A 573 g camera drone stands on four fixed legs; this is the rear one. Take the datum on the floor, with x pointing outward in the leg's own plane and z up, in millimetres.

- The frame's underside lies at z 73. Under the leg it is hollow from about x -10 to 4.9. The leg can bear on the floor inside that, on a boss 4.4 across round each spigot, and on a rim from x 4.9 to 6.1.
- Two round spigots, 4.0 across and 1.2 long, stand down from it at x -3.5, y ±7. Each is cored for a 2 mm thread-forming screw from below.
- The leg must touch the floor about 30 mm out from the datum.
- In a tilted landing one leg may carry the whole weight, about 6 N, along with knocks from the side.
- One shape has to serve the left and the right of the aircraft.
- Mass is short on this product.
- Grass, dust and sun; 0 to 40 °C.

Quantity: 100,000 a year.

A long, thin leg that takes knocks wants a stiff and tough plastic, so it is moulded in PA6-GF30. It is symmetrical about its own plane, which lets the same part stand on either side.

The leg is 8.6 mm wide. Six pockets in its inner face leave walls and cross ribs of about 1.1 mm, which saves mass and keeps the plastic there even in thickness, while the outer face stays smooth. A solid top would be 3.8 to 4.8 mm thick, and would sink and hold voids. It is therefore cored from above to walls and a floor of about 1.2 mm, and a rib between the cores ties the two screws together. Only the plastic round each screw stays thicker, up to about 2.4 mm.

At the top, a flange spreads to both screws. Recesses of 4.2 mm fit over the 4.0 mm spigots, so the sideways push of a knock goes into the spigots and not into the screws. Its lever still pulls on them: 6 N from the side at the foot tilts the leg about the edge of one boss, and pulls the far screw with 6 × 73 / 16.2 = 27 N. The screw heads sit in 4.3 mm wells.

With 6 N at the foot, the leg pries about its outer top edge, on the frame's rim, and pulls the two screws with 6 × 29.2 / 9.3 = 19 N together. For this, its outer top corner lies at x 6.1 and is rounded by only 0.3 mm, so that the flat top runs to x 5.8. A corner at x 5.4 with a 1.5 mm rounding would end the flat top at x 4.0, 0.9 mm short of the rim. The leg would then lean mostly on the bosses, whose edge lies at x -1.3, and the pull could reach 6 × 36.3 / 2.2 = 99 N. The foot ends in a flat 7 mm long, from x 28 to 35.

The part in CadQuery (millimetres):

```python
"""Rear leg."""

import math
import cadquery as cq

DRAFT = 0.6
CLEAR, BOSS, WELL = 2.4, 4.0, 4.3  # for the large thread-forming screws
FLOOR_Z = 73
LEG_WIDTH, LEG_WALL, LEG_RIB, LEG_POCKET = 8.6, 1.1, 1.1, 9.9
LEG_FLANGE, LEG_SPIGOT, LEG_PLAY, LEG_SEAT = (4.6, 3.3), 1.2, 0.2, 2.8  # a flange with two screws, each through a spigot of the frame
LEG_TOP_WALL = 1.2  # walls, rib and floor of the cored top
size = dict(top=FLOOR_Z, screw=-3.5, spread=7,
            outer=[(6.1, FLOOR_Z), (5.7, 65), (12, 56.5), (35, 0)], inner=[(28, 0), (4.6, 55), (-2.4, 60.5), (-4.8, 69.2)], tongue=-14)
FRONT = cq.Location(cq.Plane.XZ())


def tan(degrees):
    return math.tan(math.radians(degrees))


def oblong(x0, x1, y0, y1, radius=0):
    return [(x1, y0, radius), (x1, y1, radius), (x0, y1, radius), (x0, y0, radius)]


def outline(corners, z=0, inset=0):
    """Level edges anticlockwise through corners (x, y, radius), moved inward by inset."""
    points, turns = [cq.Vector(c[0], c[1], z) for c in corners], []
    for k, corner in enumerate(corners):
        into = (points[k] - points[k - 1]).normalized()
        out = (points[(k + 1) % len(points)] - points[k]).normalized()
        bend = math.atan2(into.cross(out).z, into.dot(out))
        inward = cq.Vector(0, 0, 1).cross(into + out).normalized()
        tip = points[k] + inward * (inset / math.cos(bend / 2))
        radius = max(corner[2] - math.copysign(1, bend) * inset, 0.3) if len(corner) > 2 and corner[2] else 0
        reach = radius * abs(math.tan(bend / 2))
        middle = tip + inward * math.copysign(radius / math.cos(bend / 2) - radius, bend)
        turns.append((tip - into * reach, middle, tip + out * reach))
    edges = []
    for turn, following in zip(turns, turns[1:] + turns[:1]):
        if (turn[2] - turn[0]).Length > 1e-6:
            edges.append(cq.Edge.makeThreePointArc(*turn))
        edges.append(cq.Edge.makeLine(turn[2], following[0]))
    return edges


def sheet(edges):
    return cq.Face.makeFromWires(cq.Wire.assembleEdges(edges))


def ruled(*outlines):
    """A solid through outlines of like corners, with flat sides wherever they can be flat."""
    faces = [sheet(outlines[0]), sheet(outlines[-1])]
    for lower, upper in zip(outlines, outlines[1:]):
        for a, b in zip(lower, upper):
            if a.geomType() == "LINE":
                corners = [a.startPoint(), a.endPoint(), b.endPoint(), b.startPoint()]
                faces.append(cq.Face.makeFromWires(cq.Wire.makePolygon(corners, close=True)))
            else:
                faces.append(cq.Face.makeRuledSurface(a, b))
    return cq.Solid.makeSolid(cq.Shell.makeShell(faces))


def drafted(corners, root, tip, draft=DRAFT):
    """An upright prism, of full size at height root and narrowing toward height tip."""
    return ruled(outline(corners, root), outline(corners, tip, abs(tip - root) * tan(draft)))


def upright(corners, half):
    """A front view (x, z, radius), of full size at y = 0 and narrowing toward both sides."""
    return cq.Workplane(obj=ruled(*(outline(corners, y, abs(y) * tan(DRAFT)) for y in (-half, 0, half))).moved(FRONT))


def leg_pockets(reach=2):
    """The pockets in a leg's inner face, which keep its walls even."""
    half = LEG_WIDTH / 2 - LEG_WALL

    def at(edge, z):
        (x0, z0), (x1, z1) = next((a, b) for a, b in zip(edge, edge[1:]) if min(a[1], b[1]) <= z <= max(a[1], b[1]))
        return x0 + (x1 - x0) * (z - z0) / (z1 - z0)

    top = size["inner"][-1][1] - 1
    count = round((top - 2) / (LEG_POCKET + LEG_RIB))
    pitch, pockets = (top - 2 + LEG_RIB) / count, []
    for k in range(count):
        z0, z1 = 2 + k * pitch, 2 + (k + 1) * pitch - LEG_RIB
        heights = [z0 - 0.3] + [z for _, z in reversed(size["outer"]) if z0 + 1 < z < z1 - 1] + [z1 + 0.3]
        floor = [(at(size["outer"], z) - LEG_WALL * 1.2, z) for z in heights]
        mouth = min(at(size["inner"], z0), at(size["inner"], z1)) - reach
        depth = floor[0][0] - mouth
        shape = drafted(oblong(-half, half, z0, z1, 0.8), 0, -depth - 1, draft=-DRAFT)
        shape = shape.moved(cq.Location(cq.Plane.YZ(origin=(mouth + depth + 1, 0, 0))))
        view = [(mouth - 1, heights[0]), floor[0], *((x, z, 3) for x, z in floor[1:-1]), floor[-1], (mouth - 1, heights[-1])]
        profile = cq.Solid.extrudeLinear(sheet(outline(view, -LEG_WIDTH)), cq.Vector(0, 0, 2 * LEG_WIDTH)).moved(FRONT)
        pockets.append(
            cq.Workplane(obj=shape)
            .intersect(cq.Workplane(obj=profile))
            .edges()
            .filter(lambda e: e.BoundingBox().xmin > mouth + 0.1 and e.BoundingBox().ylen < 2 * half)
            .fillet(LEG_WALL / 2)
        )
    return pockets


def leg_cores():
    """The two cores in a leg's top, which keep its walls even. The rib between them ties the screws together."""
    wall, half = LEG_TOP_WALL, LEG_WIDTH / 2 - LEG_TOP_WALL
    screw, spread, edge, under = size["screw"], size["spread"], size["outer"][0][0], size["inner"][-1][1]
    cores = []
    for turn, length in ((0, edge - screw), (180, screw - size["tongue"])):
        side = [(length - wall, half, 0.5), (3, half, 0), (2.8, spread - 2, 0.4), (wall / 2, spread - 3.6, 0.4)]  # widens into the flange, up to the screw's wall
        plan = side + [(x, -y, r) for x, y, r in reversed(side)]
        core = drafted(plan, size["top"] + 0.1, under + wall)
        cores.append(core.moved(cq.Location(cq.Vector(screw, 0, 0), cq.Vector(0, 0, 1), turn)))
    # Over the highest pocket the outer core goes deeper
    deeper = oblong(screw + wall / 2 + 0.3, edge - wall - 0.3, 0.3 - half, half - 0.3, 0.5)
    return cores + [drafted(deeper, under + wall + 0.5, under + wall - 0.9)]


top, under = size["top"], size["inner"][-1][1]
screw, spread = size["screw"], size["spread"]
side = [(size["tongue"], top, 0), (size["tongue"], under, 1), (*size["inner"][3], 1.5), (*size["inner"][2], 6), (*size["inner"][1], 4), (*size["inner"][0], 0.4),
        (*size["outer"][3], 0.4), (*size["outer"][2], 8), (*size["outer"][1], 3), (*size["outer"][0], 0.3)]  # the last corner is nearly sharp, to bear on the frame's rim
part = upright(side, LEG_WIDTH / 2)

(middle, end), reach = LEG_FLANGE, spread + LEG_FLANGE[1]
plan = (
    cq.Workplane("XY", origin=(screw, 0, under - 1))
    .polyline([(middle, 0), (end + 0.1, reach), (-end - 0.1, reach), (-middle, 0), (-end - 0.1, -reach), (end + 0.1, -reach)])
    .close()
    .extrude(top - under + 2)
    .edges("|Z")
    .edges("<Y or >Y")
    .fillet(end)
)
part = part.union(upright(oblong(screw - 6, screw + 6, under, top), reach + 1).intersect(plan))

for pocket in leg_pockets():
    part = part.cut(pocket)

# Screw wells, clearance holes and recesses for the spigots
screws, seat = [(screw, spread), (screw, -spread)], top - LEG_SEAT
part = part.cut(cq.Workplane("XY", origin=(0, 0, seat - 2)).pushPoints(screws).circle(WELL / 2).extrude(2))
part = part.cut(cq.Workplane("XY", origin=(0, 0, seat - 1)).pushPoints(screws).circle(CLEAR / 2).extrude(top - LEG_SPIGOT - seat + 1))
radius, length = (BOSS + LEG_PLAY) / 2, LEG_SPIGOT + 2
for x, y in screws:
    part = part.cut(cq.Solid.makeCone(radius, radius + length * tan(DRAFT), length, cq.Vector(x, y, top - LEG_SPIGOT)))

for core in leg_cores():
    part = part.cut(core)

result = part
```
